- Shaft on which a heavy machine lid swings 70 degrees; the lid is screwed to it.
- Datum: swing axis, middle of the width.
- Lid: 12 thick, underside 1.5 above the axis, tail 291.6 wide; 6.6 holes at x ±35, ±120 and 5 mm pins, 8 proud, at x ±100.
- Bushes at each end: bore 12.04, from x 170.1 to 182.1, with a 20 flange on the inner side. They also locate the lid sideways.
- A friction plate at each end, 44 across with a 24 bore, presses inward at x 165.7 with 1,000 N.
- Load: 1,000 N upward, shared by both bushes.
- Room: the deck lies 30 below the axis.
- Quantity: 60 a year.

The ends rub against friction plates and turn in dry bushes, which wants steel: C45 bright bar, turned. At 44 mm the ends match the friction plates and clear the deck by 8. The body ends at x ±165.7, where the plates press.

From there a 20 mm collar passes through each plate's bore to x ±170. It runs against the bush's flange with 0.1 of play, so the lid is held sideways.

The trunnions are 11.98 across. Both are ground in line between centres after the lid's flat is milled, so any movement from milling is ground out. A relief of 11.4 lets the wheel run out. The bush bears only beyond it, so at its root 500 N at about 7 mm gives 3,500 / 145 ≈ 24 MPa.

The flat is 292 long and 1.5 above the axis, with four M6 threads 15 deep and two pin holes. The ends stay round.

The model, in FreeCAD:

```python
"""Hinge bar."""

import math
import FreeCAD as App
import Part
from FreeCAD import Vector

PITCH = {3: 0.5, 4: 0.7, 5: 0.8, 6: 1, 8: 1.25, 10: 1.5, 12: 1.75}
CORE = {3: 2.5, 4: 3.3, 5: 4.2, 6: 5, 8: 6.8, 10: 8.5, 12: 10.2}
SIDES = (-1, 1)
EDGE = 0.5  # the usual chamfer
DOWEL_D, DOWEL_L = 5, 16  # ISO 2338, half in each piece
DOWEL_SLIP = DOWEL_D + 0.02
DOWEL_HOLE = DOWEL_L / 2 + 2
DECK_TOP = 272
SEAT_BASE_H = 20
SEAT_H = 10
SEAT_Z = DECK_TOP + SEAT_BASE_H
SEAT_TOP = SEAT_Z + SEAT_H
CLAMP_GAP = 1.5
LID_Z = SEAT_TOP + CLAMP_GAP
LID_R = 170
LID_EDGE = 1
HINGE_Z, BAR_D, BAR_END = DECK_TOP + 30, 44, 24
BAR_SCREWS, BAR_DOWELS = (-120, -35, 35, 120), [s * 100 for s in SIDES]
PIVOT_D = 12
DRY_FLANGE_T = 1
TRUNNION_D, TRUNNION_L, GRINDING_RELIEF, CENTRE_HOLE = PIVOT_D - 0.02, 13, (11.4, 2), 4
HINGE_BLOCK = (17, 56, 52)
HINGE_BLOCK_X = LID_R + DRY_FLANGE_T + 0.1 + HINGE_BLOCK[0] / 2
DISC_SPRING = (20.4, 40, 1, 1.4)  # DIN 2093 C, 2.3 high when free; it presses a friction plate on each end of the bar with 1000 N
FRICTION_T = 4
BAR_COLLAR = 20
HINGE_FACE_X = HINGE_BLOCK_X - HINGE_BLOCK[0] / 2
BAR_HALF = HINGE_FACE_X - DISC_SPRING[3] - FRICTION_T


def drill(shape, places, d, deep):
    return shape.cut([Part.makeCylinder(d / 2, deep, place, Vector(0, 0, -1)) for place in places])


def tap_blind(shape, places, size, deep):
    shape = drill(shape, places, size, deep)
    return drill(shape, places, CORE[size], deep + 3 * PITCH[size])


def under_size(d):
    """The stock drill that goes before a reamer."""
    return round(20 * (d - 0.2) + 0.1) / 20


def ream_blind(shape, places, d, deep):
    shape = drill(shape, places, d, deep)
    return drill(shape, places, under_size(d), deep + 1)


flat, end = LID_Z - HINGE_Z, LID_R + TRUNNION_L

# Half of the turned outline as (x, radius), from the centre hole to the middle of the bar
half = [
    (end - CENTRE_HOLE / 2 / math.tan(math.radians(30)), 0),
    (end, CENTRE_HOLE / 2),
    (end, TRUNNION_D / 2 - EDGE),
    (end - EDGE, TRUNNION_D / 2),
    (LID_R + GRINDING_RELIEF[1], TRUNNION_D / 2),
    (LID_R + GRINDING_RELIEF[1], GRINDING_RELIEF[0] / 2),
    (LID_R, GRINDING_RELIEF[0] / 2),
    (LID_R, BAR_COLLAR / 2),  # the collars run between the bushes' flanges
    (BAR_HALF, BAR_COLLAR / 2),
    (BAR_HALF, BAR_D / 2 - LID_EDGE),
    (BAR_HALF - LID_EDGE, BAR_D / 2),
]
outline = half + [(-x, r) for x, r in reversed(half)]
points = [Vector(x, 0, -r) for x, r in outline]
profile = Part.Face(Part.makePolygon(points + points[:1]))
bar = profile.revolve(Vector(0, 0, 0), Vector(1, 0, 0), 360)

length = 2 * (LID_R - BAR_END)
bar = bar.cut(Part.makeBox(length, BAR_D, BAR_D, Vector(-length / 2, -BAR_D / 2, flat)))
bar = tap_blind(bar, [Vector(x, 0, flat) for x in BAR_SCREWS], 6, 15)
bar = ream_blind(bar, [Vector(x, 0, flat) for x in BAR_DOWELS], DOWEL_SLIP, DOWEL_HOLE)

result = bar
Part.show(result)
```
